- Shares one air line among four feed tubes of a swimming robot. A rubber ring on it is turned by hand to choose which tubes get air.
- Datum: main axis; z = 0 at the middle of the ring, +z toward the robot.
- Ring: 9 mm long, 19 mm outside, 8.5 mm bore. It seals when stretched by about 30%. Pockets in its bore, 4.6 mm long and centred on z = 0, each bridge from supply to one feed. A groove along its outside marks each pocket. Elsewhere the bore must shut the feed.
- Robot side: four steel nipples, 1.5 mm outside, parallel to the axis at radius 4, at 45°, 135°, 225° and 315°, each held over 5 mm.
- Supply side: one like nipple on the axis.
- The user must see which feeds are on.
- Air 0.45 bar, under water, hanging on the feed tubes. Keep within 25 mm across.
- Five a year.

The ways inside cross at several levels, which at five a year makes this a resin print. It stands on its flange, so no support marks the sealing hub, and the ways are flushed before curing.

The hub is 11 mm across, which stretches the 8.5 mm ring by 29%. Supply air comes in on the axis and through a cross hole fills a groove round the hub at z = -1.5. The groove is 1.4 mm wide and 2.3 mm deep, about four times the section of a 1 mm bore. Four 1.2 mm ports open at z = +1.5. A pocket 4.6 mm long covers both levels.

A 20 mm flange, 5 mm thick, holds the four feed nipples and stops the ring. Grooves in its rim mark the ports. At the other end a 12 mm lip keeps the ring on; it is coned down to 8 mm so that the ring can be pushed over it.

Nipple seats are 1.9 mm across, which leaves 0.2 mm round the steel for epoxy, and have a countersunk mouth.

The part in OpenSCAD (millimetres):

```openscad
/* Splitter. The line comes in on the axis and fills a gallery round the hub. Beside it lie four ports, one for each feed tube.

Here z = 0 is at the middle of the part's length; the middle of the ring, the brief's datum, is at z = -1.2. */

$fn = 96;
eps = 0.01;

LEAD_IN = 0.4;
FEED_CIRCLE_R = 4;
FEED_ANGLES = [225, 135, 45, 315];  // groups 1 to 4
NIPPLE_IN = 5;
SEAT_D = 1.9;  // a nipple's printed seat with room for epoxy
WAY_D = 1.2;  // the air ways
SPLITTER_D = 20;
SPLITTER_L = 17;
SPLITTER_EDGE = 2.5;
FLANGE_L = 5;
HUB_D = 11;
HUB_LIP_D = 12;  // the ring is pushed on over the coned lip
HUB_TIP_D = 8;
RING_L = 9;
RING_PLAY = 0.2;
GALLERY_W = 1.4;
GALLERY_DEPTH = 2.3;
PORT_STEP = 3;
DUCT_D = 1.3;  // a duct runs from each nipple to its port or to the gallery's cross hole
TICK_W = 1;  // a tick lies over each pocket and each port: where two meet, that group is fed
RING_Z = SPLITTER_L / 2 - FLANGE_L - RING_PLAY - RING_L / 2;
PORT_Z = RING_Z + PORT_STEP / 2;
GALLERY_Z = RING_Z - PORT_STEP / 2;

fore = SPLITTER_L / 2;
aft = -SPLITTER_L / 2;
flange = SPLITTER_L / 2 - FLANGE_L;
shoulder = RING_Z - RING_L / 2 - RING_PLAY;
floor_d = HUB_D - 2 * GALLERY_DEPTH;
front = GALLERY_Z + GALLERY_W / 2;
back = GALLERY_Z - GALLERY_W / 2;

module blank() {
    edge = [for (i = [0 : $fn / 4])
        let (a = 90 - i * 360 / $fn)
        [SPLITTER_D / 2 - SPLITTER_EDGE * (1 - cos(a)),
         fore - SPLITTER_EDGE * (1 - sin(a))]];
    rotate_extrude()
        polygon(concat(
            [[0, fore]],
            edge,
            [
                [SPLITTER_D / 2, flange],
                [HUB_D / 2, flange],
                [HUB_D / 2, front],
                [floor_d / 2, front],
                [floor_d / 2, back],
                [HUB_D / 2, back],
                [HUB_D / 2, shoulder],
                [HUB_LIP_D / 2, shoulder],
                [HUB_LIP_D / 2, shoulder - 2 * LEAD_IN],
                [HUB_TIP_D / 2, aft],
                [0, aft]
            ]));
}

// A nipple's seat, with its mouth at z = 0 and z pointing out of it.
module seat() {
    translate([0, 0, -NIPPLE_IN])
        cylinder(d = SEAT_D, h = NIPPLE_IN + eps);
    translate([0, 0, -LEAD_IN])
        cylinder(r1 = SEAT_D / 2, r2 = SEAT_D / 2 + LEAD_IN + eps, h = LEAD_IN + eps);
}

// From a feed's nipple down to its port, and out through the hub.
module feed_way() {
    translate([0, 0, fore])
        seat();
    translate([0, 0, PORT_Z])
        rotate([0, 90, 0])
            cylinder(d = WAY_D, h = HUB_D / 2);
    translate([0, 0, PORT_Z - DUCT_D / 2])
        cylinder(d = DUCT_D, h = fore - PORT_Z + DUCT_D / 2 + eps);
}

// From the line's nipple up to the gallery's cross hole.
module line_way() {
    translate([0, 0, aft])
        rotate([180, 0, 0])
            seat();
    translate([0, 0, GALLERY_Z])
        rotate([90, 0, 0])
            cylinder(d = WAY_D, h = HUB_D, center = true);
    translate([0, 0, aft - eps])
        cylinder(d = DUCT_D, h = front - aft + eps);
}

module tick() {
    translate([SPLITTER_D / 2, 0, flange - eps])
        cylinder(d = TICK_W, h = FLANGE_L + 2 * eps);
}

difference() {
    blank();
    line_way();
    for (angle = FEED_ANGLES)
        rotate([0, 0, angle]) {
            translate([FEED_CIRCLE_R, 0, 0])
                feed_way();
            tick();
        }
}
```
